Design the rotor mass of a reaction wheel. With its motor it must store about 30 mN m s at 6000 rpm, so it needs roughly 47e-6 kg m².

Datum is the underside of the shaft's 7 mm collar, on the axis:
- The shaft's seat below the collar is 5.03 mm across and 6 mm long.
- The room is a 46 mm bore, from 6 mm below the datum to 12.5 mm above it.
- The motor's magnet ring, 32.94 mm outside, 28 mm inside and 8 mm long, is bonded in from 3.5 to 11.5 mm above.
- The fixed stator and its bearing boss fill the middle down to 3 mm above the datum.

The finished rotor, about 0.16 kg, must be balanced to 0.6 g mm, with corrections possible at both ends. It works in vacuum. Quantity: six a year.

Inertia in a 46 mm bore calls for density at the rim. In aluminium the rotor would reach less than half of what is asked, so I turn it from C360 brass. At 45 mm across and 17 mm high it has 46e-6 kg m², and the magnets bring that to about 49e-6: x 628 rad/s = 31 mN m s. It clears the bore by 0.5 mm.

A 5 mm web carries the 5 mm shaft bore, which is 0.03 mm tight on the shaft. Above the web the wheel is hollow: 31 mm across, then 33 mm for the magnets. The step between them sets the ring's height.

The rim beside the magnets is 6 mm wide. Eight M2 holes in each of its faces, on a 19.5 mm radius, take trim screws, so balance can be corrected in two planes without cutting. Rim, magnet seat and shaft seat are cut in one chucking, so that they run true.

CAD program (CadQuery, mm):

```python
"""Flywheel; z = 0 is its underside, 5 mm below the datum. The finished rotor is balanced to G2.5 (0.6 g mm) by trim screws of 1 g mm each in the rim's two faces."""

import math
import cadquery as cq

PITCH = {2: 0.4, 2.5: 0.45, 3: 0.5, 6: 1}
LEAD_IN = 0.3
STATOR_Z = 15.5
FLYWHEEL_D, FLYWHEEL_Z, FLYWHEEL_H, FLYWHEEL_WEB, FLYWHEEL_BORE, MAGNET_RING = 45, 7, 17, 5, 31, (33, 28, 8)
TRIM_R, TRIM_HOLES, TRIM_DEPTH = 19.5, 8, 4
SHAFT_SEAT = 5


def blind(d, depth, core, extra):
    """A blind hole down from z = 0: d to depth, then its drill goes on by extra and ends in its point."""
    r = core / 2
    return (
        cq.Workplane("XZ")
        .polyline([
            (0, 0),
            (d / 2, 0),
            (d / 2, -depth),
            (r, -depth),
            (r, -depth - extra),
            (0, -depth - extra - r * math.tan(math.radians(31))),
        ])
        .close()
        .revolve(360, (0, 0, 0), (0, 1, 0))
        .val()
    )


def tapped(d, depth):
    return blind(d, depth, d - PITCH[d], 2 * PITCH[d])


wheel = (
    cq.Workplane("XY")
    .circle(FLYWHEEL_D / 2)
    .extrude(FLYWHEEL_H)
    .edges("%CIRCLE")
    .chamfer(LEAD_IN)
    .faces(">Z").workplane()
    .hole(FLYWHEEL_BORE, FLYWHEEL_H - FLYWHEEL_WEB)
    .faces(">Z").workplane()
    .hole(MAGNET_RING[0], FLYWHEEL_H + FLYWHEEL_Z - STATOR_Z)
    .faces(">Z").edges(cq.selectors.RadiusNthSelector(0))
    .chamfer(LEAD_IN)
    .copyWorkplane(cq.Workplane("XY", origin=(0, 0, FLYWHEEL_WEB)))
    .cskHole(SHAFT_SEAT, SHAFT_SEAT + 2 * LEAD_IN, 90)
)

trim = tapped(2, TRIM_DEPTH)
for rim in (">Z", "<Z"):
    wheel = (
        wheel.faces(rim).workplane()
        .polarArray(TRIM_R, 0, 360, TRIM_HOLES)
        .eachpoint(lambda loc: trim.moved(loc), useLocalCoordinates=True, combine="cut")
    )

result = wheel
```
